- Rain gets past a robot's lid seams. This part keeps it off the electronics and a cable opening in the floor below, and must let air through. 20 a year.
- Datum: x forward from the waist, y from the middle, heights above the tray floor.
- A solid deck shelters everything up to x = 112. The seams above this part lie between there and x = 350.
- Electronics reach y ±215, and their leads a height of 154 mm. Some leads rise higher than that, at up to x = 91.
- The floor opening has a rubber curb that ends at x = 398, y ±198.
- Two lamp leads run out forward at a height of 137 mm, within y ±215.
- M5 threads in the floor at x 130 and 250, y ±236.
- Ribs pass overhead at 190 mm; the tray's walls stand at y ±273.
- It carries only its own weight.

It is a hat of 1 mm 5052-H32, open at both ends for air and leads. With no load to carry, thicker sheet would only add mass.

The top runs from x = 95 to 405. It starts 17 mm behind the deck's edge and ends 7 mm past the curb. Its underside is 159 mm up, 5 mm above the leads, and the sides stand at y ±224, 9 mm outside the electronics.

The two ends differ. At the rear a 12 mm lip turns up, so that water can't run back onto the plugs. At the front one turns down, so that water drops off ahead of the curb; it ends 10 mm above the lamp leads' centre line.

Feet turn outward to y ±246 and take the four screws. The front lower corners of the sides are cut away on a slope, from x = 275 forward.

The part in CadQuery (millimetres):

```python
"""Drip cover. Stands over the front electronics and the floor's window, under the seams of hinge and hood. Its rear lip turns up, its front lip down, and air passes through it. The tray floor's upper face lies at z = 89, so heights above the floor are z less 89."""

from itertools import pairwise
import cadquery as cq

SIDES = (-1, 1)
SHEET = 2  # every inside bend radius is one thickness
THIN = 1  # drip cover
CLEAR = {2.5: 2.9, 3: 3.4, 4: 4.8, 5: 5.8, 6: 6.6, 8: 9, 10: 11}  # ISO 273; coarse for M4 and M5, which join bent sheets
FLOOR_Z = 87
BAY_W = 275
FLOOR_TOP = FLOOR_Z + SHEET
COVER_X, COVER_W, COVER_Z, COVER_LIP, COVER_TOE, COVER_HEEL = (95, 405), 224, 248, 12, 246, (275, 225)
COVER_SCREWS = [(x, side * 236) for x in (130, 250) for side in SIDES]


def strip(points, t=SHEET):
    """The section of a bent sheet: the points lie on one face, and the metal to their left."""
    line = [cq.Vector(*p) for p in points]
    left = [cq.Vector(a.y - b.y, b.x - a.x).normalized() for a, b in pairwise(line)]
    far = [p + (m + n) * (t / (1 + m.dot(n))) for p, m, n in zip(line, [left[0], *left], [*left, left[-1]])]
    section = cq.Sketch().polygon([*line, *far[::-1], line[0]])
    for p, q, m, n in zip(line[1:], far[1:], left, left[1:]):
        inside, outside = (q, p) if m.cross(n).z > 0 else (p, q)
        section = section.reset().vertices(cq.NearestToPointSelector(inside.toTuple())).fillet(t)
        section = section.reset().vertices(cq.NearestToPointSelector(outside.toTuple())).fillet(2 * t)
    return section.reset()


(back, front), (heel_x, heel_z), bend = COVER_X, COVER_HEEL, 3 * THIN
hat = strip([(-COVER_TOE, FLOOR_TOP), (-COVER_W, FLOOR_TOP), (-COVER_W, COVER_Z), (COVER_W, COVER_Z), (COVER_W, FLOOR_TOP), (COVER_TOE, FLOOR_TOP)], THIN)
rear_lip = strip([(back, COVER_Z + COVER_LIP), (back, COVER_Z), (back + 2 * bend, COVER_Z)], THIN)
front_lip = strip([(front - 2 * bend, COVER_Z), (front - THIN, COVER_Z), (front - THIN, COVER_Z - COVER_LIP)], THIN)

cover = cq.Workplane("YZ", origin=(back + bend, 0, 0)).placeSketch(hat).extrude(front - back - 2 * bend)
cover = cover.cut(
    cq.Workplane("XZ")
    .polyline([(heel_x, FLOOR_Z), (front, FLOOR_Z), (front, heel_z), (front - bend, heel_z), (heel_x, FLOOR_TOP + COVER_LIP)])
    .close()
    .extrude(BAY_W, both=True)
)
for lip in (rear_lip, front_lip):
    cover = cover.union(cq.Workplane("XZ").placeSketch(lip).extrude(COVER_W - 2 * THIN, both=True))
cover = cover.cut(
    cq.Workplane("XY", origin=(0, 0, FLOOR_TOP))
    .pushPoints(COVER_SCREWS)
    .circle(CLEAR[5] / 2)
    .extrude(THIN, both=True)
)

result = cover
```
